- Lower nose shell of a drone; keeps rain and spray off the frame. 100 a year.
- Datum: nose tip; x sideways, y aft, z up from the underside of the frame's bottom plate, in mm.
- Upper shell sits over its rim on a foam gasket squeezed to 2 mm. The rim's plane starts at z = 21.5 and rises 15.5° aft. Half widths, by distance along that slope: 75 at 4, 135 at 22, 177 at 78, 203 at 175. Arm roots begin beyond 180.
- Bottom plate is aluminium. Its edge: half widths 70 at y = 39, 122 at 54, 158 at 98, 180 at 176.
- M4 threads above the floor at (±50, 47), (±80, 106) and (±160, 147).
- A cylinder end and hoses come down aft of y = 150, within x = ±118.
- Gas fittings pass down at y = 93: a 30 mm knob at x = -22, others of 15 mm at 0 and 22.
- A 77 GHz obstacle radar, at y = 56 to 72 on the bottom plate, looks forward through the nose.
- Sunlight, detergent, -40 to 50 °C.

It is a shallow bowl over 400 mm wide, carries little but air and spray, and only a hundred are needed. An injection mould of that size can't be justified, so it is vacuum-formed over a plug in ASA, which stands sunlight, and painted. The paint must hold no metal flake, which would blind the radar. The skin is 1.8 mm.

Forming decides the shape. The flanks lean outward from floor to rim all round, so the shell lifts off the plug, and the floor's edge has a 6 mm radius so that the sheet doesn't thin there. The rim lies in one plane, 2 mm below that of the upper shell to leave room for the gasket, and is trimmed in one cut.

The floor lies flat against the bottom plate and takes six M4 screws. The front two pass through 4.5 mm holes and locate the shell. Further out, such holes would be too tight for the cold: from 20 to -40 °C the floor shrinks 0.7 mm more than the aluminium plate at x = ±160, and the screws would have 0.25 mm of play. Those screws also lie 100 mm aft of the front two, which makes it 0.8 mm in all. So the four holes at x = ±80 and ±160 are 6 mm, which gives 1 mm of play, with 12 mm washers under the screws' heads. At the front two the floor shrinks only 0.2 mm more than the plate. A 250 mm wide notch clears the cylinder's end and the hoses. One 84 x 36 mm slot serves all three gas fittings and leaves at least 2.7 mm around the knob; three separate holes would have to line up with a cylinder that sits on soft pads.

CAD program (build123d, mm):

```python
"""Chin. The origin is the nose tip and the rim lies on z = 0, so the floor is tipped by 15.5 degrees.

The layout's y and z count from the drone's middle and from the ground; there the nose tip is at y = -472, z = 544.
"""

import functools
from typing import NamedTuple
from build123d import *

SIDES = (1, -1)
UP = (0, 0, 1)
PITCH = {3: 0.5, 4: 0.7, 5: 0.8, 6: 1.0, 10: 1.0, 12: 0.75, 18: 1.5}  # ISO metric; from M10 up they are fine threads
CLEAR = {3: 3.4, 4: 4.5, 5: 5.5, 6: 6.6}  # ISO 273, medium


def mirrored(half):
    """A closed outline from its right half."""
    return [*half, *[(-x, *rest) for x, *rest in reversed(half) if x]]


def section_xz(y):
    """A sketch plane with x across and z up; it extrudes toward -y."""
    return Plane.XZ.offset(-y)


class Bore(NamedTuple):
    """A hole from a point on a face. Its kind is drill, ream, tap or seat (flat-bottomed)."""

    at: tuple
    way: tuple
    d: float
    depth: float
    kind: str
    through: bool

    @property
    def core(self):
        return round(self.d - PITCH[self.d], 1)

    @property
    def drilled_depth(self):
        return self.depth + (2 * PITCH[self.d] if self.kind == "tap" and not self.through else 0)


def drilled(points, way, d, depth, through=True):
    return [Bore(tuple(p), tuple(way), d, depth, "drill", through) for p in points]


def cut_bores(bores):
    """Cuts the holes from the open part. A blind thread has its tap drill's room under it."""
    cutters = []
    for bore in bores:
        way = Vector(bore.way)
        mouth = Plane(bore.at, z_dir=way)
        cutters.append(Solid.make_cylinder(bore.d / 2, bore.depth, mouth))
        if bore.drilled_depth > bore.depth:
            cutters.append(Solid.make_cylinder(bore.core / 2, bore.drilled_depth, mouth))
    add(cutters, mode=Mode.SUBTRACT)


ARM_Z = 560
FRAME_H, PLATE_T = 70, 2.5
FRAME_LOW = ARM_Z - FRAME_H / 2
FLOOR_Z = FRAME_LOW - PLATE_T
NOSE_Y, NOSE_Z, RIM_SLOPE = -472, 544, 15.5
RIM = Pos(0, NOSE_Y, NOSE_Z) * Rot(RIM_SLOPE, 0, 0)
SHELL_T = 1.8
RIM_LINE = [(0, 0), (75, 4), (135, 22), (177, 78), (203, 175), (214, 280), (214, 360), (208, 430), (188, 510), (130, 610), (0, 660)]  # half width, from the nose
CHIN_LENGTH, HULL_EDGE_R = 180, 6
CHIN_LINE = [(0, -446), (72, -443), (128, -428), (168, -382), (193, -294), (203, -195), (203, -120), (197, -52), (178, 24), (122, 118), (0, 160)]  # the chin's floor
HULL_Z = FLOOR_Z - SHELL_T
FLOOR_NOTCH_W, FLOOR_NOTCH_Y, FLOOR_NOTCH_R = 250, 326, 20
CHIN_SCREWS = [(s * x, y) for s in SIDES for x, y in ((160, -325), (50, -425))]
NOSE_BRACKET_Y = -366
BRACKET_X = 80
BRACKET_SCREWS = [(s * BRACKET_X, NOSE_BRACKET_Y) for s in SIDES]
SLIDE_HOLE_D = 6  # under 12 mm washers; in the cold the floor shrinks more than the bottom plate
TANK_FRONT = -257
TANK_DOME = 72
NECK_L = 26
NECK_Y = TANK_FRONT - TANK_DOME - NECK_L
REGULATOR_L = 48
SERVICE_Y = NECK_Y - REGULATOR_L / 2
SERVICE_SLOT = (84, 36)


def spot(place, x=0.0, y=0.0, z=0.0):
    return (place * Pos(x, y, z)).position


def way_of(place, way=UP):
    return spot(place, *way) - place.position


def ring(half, place):
    """A closed row of points from its right half, starting at the far end."""
    points = [spot(place, x, y) for x, y in mirrored(half)]
    return points[len(half) - 1:] + points[:len(half) - 1]


def ruled_ends(first, second, wall=0.0, past=0.0):
    """The end faces of a ruled body between two rows, less a wall all round, carried past the first row."""
    levels = [(row[2] - row[0]).cross(row[-2] - row[0]).normalized() for row in (first, second)]
    rows = [[], []]
    for k, (a, b) in enumerate(zip(first, second)):
        for row, line, level, point in zip(rows, (first, second), levels, (a, b)):
            along = line[(k + 1) % len(line)] - line[k - 1]
            inward = level.cross(along).normalized()
            row.append(point + inward * wall / abs(inward.dot(along.cross(b - a).normalized())))
    rows[0] = [a + (a - b) * past / abs((a - b).dot(levels[0])) for a, b in zip(*rows)]
    return [Face(Wire([Edge.make_spline(row, periodic=True, parameters=list(range(len(row) + 1)))])) for row in rows]


def hollow(outer, inner):
    """The wall between two bodies whose rims lie on z = 0."""
    rims = [min(body.faces().filter_by(Plane.XY), key=lambda face: abs(face.center().Z)) for body in (outer, inner)]
    skins = [face for body, rim in zip((outer, inner), rims) for face in body.faces() if not face.is_same(rim)]
    return Solid(Shell([*skins, Face(rims[0].outer_wire(), [rims[1].outer_wire()])]))


@functools.cache
def chin_body(wall=0.0, past=0.0):
    floor = RIM.inverse() * Pos(0, 0, HULL_Z)
    with BuildPart() as chin:
        loft(ruled_ends(ring(RIM_LINE, Pos()), ring(CHIN_LINE, floor), wall, past), ruled=True)
        if wall:
            split(bisect_by=Plane(floor).offset(wall))
        fillet(chin.faces().filter_by(GeomType.PLANE).sort_by(Axis.Z)[0].edges(), HULL_EDGE_R - wall)
    return chin.part


def floor_notch():
    """Lets the cylinder's end and the hoses down through the floor."""
    with BuildSketch() as notch:
        RectangleRounded(FLOOR_NOTCH_W, 2 * FLOOR_NOTCH_Y, FLOOR_NOTCH_R)
    return notch.sketch


CHIN_NOTCH = Pos(0, round(spot(RIM.inverse(), 0, -FLOOR_NOTCH_Y, HULL_Z).Y) + FLOOR_NOTCH_Y)  # cut square to the rim
CHIN_SLOT_Y = round(spot(RIM.inverse(), 0, SERVICE_Y, HULL_Z).Y)
CHIN_BORES = [  # the front two screws locate the shell
    bore for points, d in ((CHIN_SCREWS[1::2], CLEAR[4]), (CHIN_SCREWS[::2] + BRACKET_SCREWS, SLIDE_HOLE_D))
    for bore in drilled([spot(RIM.inverse(), x, y, HULL_Z) for x, y in points], way_of(RIM.inverse()), d, SHELL_T)
]

with BuildPart() as chin:
    add(hollow(chin_body(), chin_body(SHELL_T)))
    split(bisect_by=section_xz(CHIN_LENGTH))
    extrude(CHIN_NOTCH * floor_notch(), amount=-CHIN_LENGTH, mode=Mode.SUBTRACT)
    with BuildSketch(), Locations((0, CHIN_SLOT_Y)):
        SlotOverall(*SERVICE_SLOT)
    extrude(amount=-CHIN_LENGTH, mode=Mode.SUBTRACT)
    cut_bores(CHIN_BORES)

result = chin.part
```
